A loader lifts a mower by a 30 mm cross bar that enters two downward-open hooks. Each hook is cut in the edge of an 8 mm plate of S355. This part strengthens the hook from its inner side.

Sizes from the bar's centre, with the loader to the rear:
- Throat: 15.5 mm radius, open downward. The rear lip is 14.5 mm thick and ends 26 mm below the centre; its inner face flares by 5 mm toward the tip.
- The hook's top is 30 mm above the centre.
- A back plate stands 56 mm ahead. It folds rearward over the hook's top, with an inside radius of 10 mm.
- Worst load per hook: 4.4 kN, pressing the lip against the bar, shock included.
- Inward of the plate, 40 mm is free.
- The bar slides in and out at every coupling, with grit.
- 600 a year.

First, does the plate hold alone? The 4.4 kN acts 22.75 mm below the middle of the 14.5 mm section over the bar. In 8 mm plate that gives 357 N/mm² of bending and 38 of tension, more than the 355 at which S355 yields.

With a 20 mm cheek the hook is 28 mm thick, and the same section sees 102 + 11 = 113 N/mm². The bar also gets three and a half times the width to bear on, which slows the wear from grit.

The cheek repeats the hook's outline exactly, flared lip included, so the bar meets one smooth throat. It stops 28 mm below the bar's centre, just under the lip's tip; further down the plate needs no help, and the steel would be dead weight.

The upper front corner is cut off by 11 mm to clear the back plate's bend. The cheek is laser-cut from S355 and welded to both hook plate and back plate.

The model, in FreeCAD:

```python
"""Hook cheek. x runs rearward and z upward; the bar's centre lies at HOOK, not at the origin."""

import math

import FreeCAD as App
import Part
from FreeCAD import Vector

HEAVY = 8
SLAB = 20
FRAME_X = 120
FRAME_TOP = 386
HOOK = (184, 348)
HOOK_GAP = 31
LOCK_EYE = (224, 17)


def point(x, z):
    return Vector(x, -SLAB / 2, z)


def on_circle(center, radius, angle):
    a = math.radians(angle)
    return point(center[0] + radius * math.cos(a), center[1] + radius * math.sin(a))


def hook_outline():
    (x, z), front, top, throat = HOOK, FRAME_X + HEAVY, FRAME_TOP - HEAVY, HOOK_GAP / 2
    eye_bottom = on_circle(LOCK_EYE, 25, -90)
    eye_rear = on_circle(LOCK_EYE, 25, 14)
    throat_front = point(x - throat, z)
    throat_rear = point(x + throat, z)
    nose = point(x + top - z, z)
    crown = point(x, top)

    edges = [Part.Arc(eye_bottom, on_circle(LOCK_EYE, 25, -38), eye_rear).toShape()]
    edges += Part.makePolygon([eye_rear, point(x - throat, z - 18), throat_front]).Edges
    edges.append(Part.Arc(throat_front, point(x, z + throat), throat_rear).toShape())
    edges += Part.makePolygon([
        throat_rear,
        point(x + throat + 5, z - 26),
        point(x + top - z, z - 26),
        nose,
    ]).Edges
    edges.append(Part.Arc(nose, on_circle(HOOK, top - z, 45), crown).toShape())
    edges += Part.makePolygon([
        crown,
        point(front + 11, top),
        point(front, top - 11),
        point(front, LOCK_EYE[1] - 25),
        eye_bottom,
    ]).Edges
    return Part.Wire(edges)


# thickens the hook on its inner side
cheek = Part.Face(hook_outline()).extrude(Vector(0, SLAB, 0))
below = Part.makeBox(200, 2 * SLAB, 400, Vector(HOOK[0] - 100, -SLAB, HOOK[1] - 28 - 400))

result = cheek.cut(below)
Part.show(result)
```
